The tray of a desk organizer needs a wall along its back. It is hidden in use, ties the tray together, and is glued to the upright spine of a folding cover.

- Datum: the tray's floor and the middle of its width. The tray is 210 mm wide.
- Two side walls and a divider meet this wall, centred 103.5 mm left and right and at the middle. Each is 3 mm thick and ends in a finger 3 mm long and 8 mm high, centred 10 mm above the floor.
- A strut folds down over the tray for packing. Its underside is 20.6 mm above the floor at this wall.
- The strut pushes the spine with up to 5 N.
- The parts are assembled by hand with glue, in a dry room.
- 3,000 a year.

A flat strip does this job, laser-cut from 3 mm faced MDF. At 3,000 a year that avoids a tool, and the 3 mm matches the length of the fingers, so their ends finish flush against the spine.

The height is 20 mm, which clears the folded strut by 0.6 mm and gives a glue face of about 210 x 20 mm. At 5 N that joint is hardly loaded.

Each finger gets an opening 8.2 mm high, with 0.2 mm of play for hand assembly and glue. The middle one is a closed mortise, 3.2 mm wide. The outer two run out through the ends, so the side walls finish flush with the tray's 210 mm width.

The part in CadQuery (millimetres):

```python
"""Rear wall, drawn lying flat: y is the height above the tray's floor, and x = 0 the middle of its width."""

import cadquery as cq

MDF = 3
TRAY_W = 210
LOW_H = 20  # the wall's height
FINGER = 8
PLAY = 0.2
SIDE_X = (TRAY_W - MDF) / 2


def cross_wall(height):
    """Outline of the wall, with a notch for each side wall and a mortise for the divider."""
    return (
        cq.Sketch()
        .push([(0, height / 2)])
        .rect(TRAY_W, height)
        .reset()
        .push([(x, height / 2) for x in (-SIDE_X, 0, SIDE_X)])
        .rect(MDF + PLAY, FINGER + PLAY, mode="s")
        .reset()
    )


result = cq.Workplane("XY").placeSketch(cross_wall(LOW_H)).extrude(MDF)
```
